Inside the roof of a prosthetic palm, a sliding piece passes the wrist rod's motion to the finger link. Please design it. The datum is the rear pin's axis, x forward, with the piece at its neutral position; from there it slides 2.1 mm forward and 12.7 back.

At x 0 the rod's clevis has a gap of 6 mm with a round throat of 4.6 radius, and holds a 3 mm dowel fast. At x 68.5 a link 6 mm wide, eye radius 4.3, turns on a 3 × 14 dowel, which must not fall out. The tunnel is 8.9 mm high, from 4.4 below the axis to 4.5 above. It is 8.6 wide from x 6.7 to 19.5, then widens to 14.6 by x 25.5. Load: up to 220 N each way; fully back, the rod also pulls the rear pin down with 70 N. No grease; 200 needed yearly.

The tunnel does two jobs here: it guides the bar, and its walls can keep the front dowel in. I make the front a fork 14 mm wide, as long as the dowel, so the dowel needs no other retainer.

The rear is a tongue 5.4 mm wide, with 0.3 mm a side in the clevis. Between the two the bar is 8 mm wide and 8.6 mm high, which leaves 0.3 mm of play in the tunnel's height. The height takes the rod's downward pull.

That pull bends it most at the tunnel's mouth when it is fully back: 70 N at 19.4 mm gives 1,360 N mm, or 14 MPa on 8 × 8.6 mm. I print it solid in PETG, lying on its side. The loaded upper and lower faces are then printed walls, and both bores stand upright. They are reamed: 3.05 mm at the rear, which turns on its dowel, and 3 mm in the fork, which holds its own.

The model, in build123d:

```python
"""Slide bar. Along x from the clevis pin: a tongue at the rear, and at the front a fork whose pin the tunnel's walls keep in."""

import math
from build123d import *

ROD_HEAD = (-59.1, 32.7)
ROD_LENGTH = 44
BAR_Z = 26.5
LINK_PIN = (53, BAR_Z)
PLAY = 0.3  # round a printed slide
FORK_GAP = 0.3
PIN_D = 3
RUN = 0.05  # a reamed bore that turns on a dowel is so much wider
EYE_R = 4.3  # of bar and link
BAR_W, BAR_TONGUE, BAR_FORK, LINK_W = 8, (5, 5.4), (9, 14), 6  # length and width of tongue and fork
ROD_SLOPE = math.degrees(math.asin((ROD_HEAD[1] - BAR_Z) / ROD_LENGTH))
CLEVIS_PIN = (ROD_HEAD[0] + ROD_LENGTH * math.cos(math.radians(ROD_SLOPE)), BAR_Z)
BAR_LENGTH = LINK_PIN[0] - CLEVIS_PIN[0]
FORK_HALF = LINK_W / 2 + FORK_GAP
CUT = Mode.SUBTRACT


def block(xs, ys, zs, mode=Mode.ADD):
    with Locations((min(xs), min(ys), min(zs))):
        Box(*(abs(b - a) for a, b in (xs, ys, zs)), align=Align.MIN, mode=mode)


def round_y(at, d, ys, mode=CUT):
    """A bore or a boss across the hand."""
    with Locations((at[0], sum(ys) / 2, at[1])):
        Cylinder(d / 2, abs(ys[1] - ys[0]), rotation=(90, 0, 0), mode=mode)


def lead_in(at, d, y, way, size=0.4):
    """The chamfer at the mouth of a bore across the hand, which opens toward way (1 or -1)."""
    with Locations(Plane((at[0], y - way * (size + 0.2), at[1]), z_dir=(0, way, 0))):
        Cone(d / 2 - 0.2, d / 2 + size + 1, size + 1.2, align=(Align.CENTER, Align.CENTER, Align.MIN), mode=CUT)


def prism(plane, points, length, mode=Mode.ADD):
    """A polygon on the plane, extruded along its normal."""
    add(Solid.extrude(plane * Face(Wire.make_polygon(points)), plane.z_dir * length), mode=mode)


def prism_z(points, zs, mode=Mode.ADD):
    prism(Plane.XY.offset(zs[0]), points, zs[1] - zs[0], mode)


def both_sides(points):
    """The whole outline from its half, mirrored in y. The bar's is seen from above, as (y, x)."""
    return points + [(-y, z) for y, z in reversed(points)]


(tongue, narrow), (fork, wide), flare = BAR_TONGUE, BAR_FORK, BAR_FORK[1] - BAR_W
half = [(narrow / 2, -EYE_R - 1), (narrow / 2, tongue), (BAR_W / 2, tongue + 3), (BAR_W / 2, BAR_LENGTH - fork - flare),
        (wide / 2, BAR_LENGTH - fork), (wide / 2, BAR_LENGTH + EYE_R + 1)]
with BuildPart() as bar:
    with BuildSketch(Plane.XZ):
        with Locations((BAR_LENGTH / 2, 0)):
            SlotCenterToCenter(BAR_LENGTH, 2 * EYE_R)
    extrude(amount=wide, both=True)
    prism_z([(x, y) for y, x in both_sides(half)], (-2 * EYE_R, 2 * EYE_R), Mode.INTERSECT)
    block((BAR_LENGTH - EYE_R - PLAY, BAR_LENGTH + 2 * EYE_R), (-FORK_HALF, FORK_HALF), (-2 * EYE_R, 2 * EYE_R), CUT)
    round_y((0, 0), PIN_D + RUN, (-wide, wide))
    lead_in((0, 0), PIN_D + RUN, narrow / 2, 1, 0.3)
    round_y((BAR_LENGTH, 0), PIN_D, (-wide, wide))
    lead_in((BAR_LENGTH, 0), PIN_D, wide / 2, 1, 0.3)

result = bar.part
```
